Two of these in each coffee press, 400,000 a year, tie a plastic handle to a thin steel sleeve that is 97.8 mm across and 0.76 mm thick. Each is fixed to the sleeve's outside, since a glass stands close inside, and sits within a handle arm 14 mm wide and 9.3 mm high that can take it up to 25 mm deep. An M2.5 screw comes in from the side, 9 mm out from the sleeve, and its head seats 4.5 mm from the arm's middle plane. When a full press is jerked up, one tab carries about 23 N vertically and a bending moment of up to 1.25 N m at its foot. It gets hot and damp.

The moment acts in the vertical plane, so I want metal standing on edge. A strip of 304, 0.91 mm thick, is bent to a U, 9 mm wide, 6 mm high and 14 mm long. Its two legs have 2 × 0.91 × 6² / 6 = 10.9 mm³, so 1.25 N m gives about 115 MPa.

The web of the U is the foot. Between the bends, which have an outside radius of two thicknesses, it is flat over 5.4 x 6 mm. On the round sleeve its sides stand off by only 0.07 mm, which a laser weld bridges.

Bare strip would give the screw two turns of thread. A collar drawn inward makes the hole 1.8 mm long, which is four. The tips are rounded to 1.5 mm to lead into the arm. A progressive die does all of it, tapping included.

CAD program (OpenSCAD, mm):

```openscad
// Handle tab.

$fn = 96;

// a U of strip: its foot is welded on, its legs stand on edge in the arm
TAB_T = 0.91;
TAB_W = 9;
TAB_L = 14;
TAB_H = 6;
TAB_TIP_R = 1.5;
TAB_HOLE = 9;
TAB_COLLAR = 0.9;
SCREW_D = 2.5;

eps = 0.01;

// the space within the bend, grown by r; it runs on past the tips
module bend(r) {
    offset(r = r)
        translate([2 * TAB_T, -TAB_W / 2 + 2 * TAB_T])
            square([TAB_L, TAB_W - 4 * TAB_T]);
}

module strip() {
    linear_extrude(TAB_H + 2 * eps, center = true)
        difference() {
            bend(2 * TAB_T);
            bend(TAB_T);
        }
}

// side view of the legs, with rounded tips
module side() {
    rotate([90, 0, 0])
        linear_extrude(TAB_W + 2 * eps, center = true)
            hull() {
                translate([-eps, -TAB_H / 2])
                    square([TAB_L - TAB_TIP_R + eps, TAB_H]);
                for (s = [-1, 1])
                    translate([TAB_L - TAB_TIP_R, s * (TAB_H / 2 - TAB_TIP_R)])
                        circle(TAB_TIP_R);
            }
}

module tab() {
    difference() {
        union() {
            intersection() {
                strip();
                side();
            }
            // collar, rooted in the middle of the leg
            translate([TAB_HOLE, TAB_W / 2 - TAB_T - TAB_COLLAR, 0])
                rotate([-90, 0, 0])
                    cylinder(h = TAB_COLLAR + TAB_T / 2, d = SCREW_D + TAB_T);
        }
        // screw hole, through one leg only
        translate([TAB_HOLE, 0, 0])
            rotate([-90, 0, 0])
                cylinder(h = TAB_W / 2 + eps, d = SCREW_D);
    }
}

tab();
```
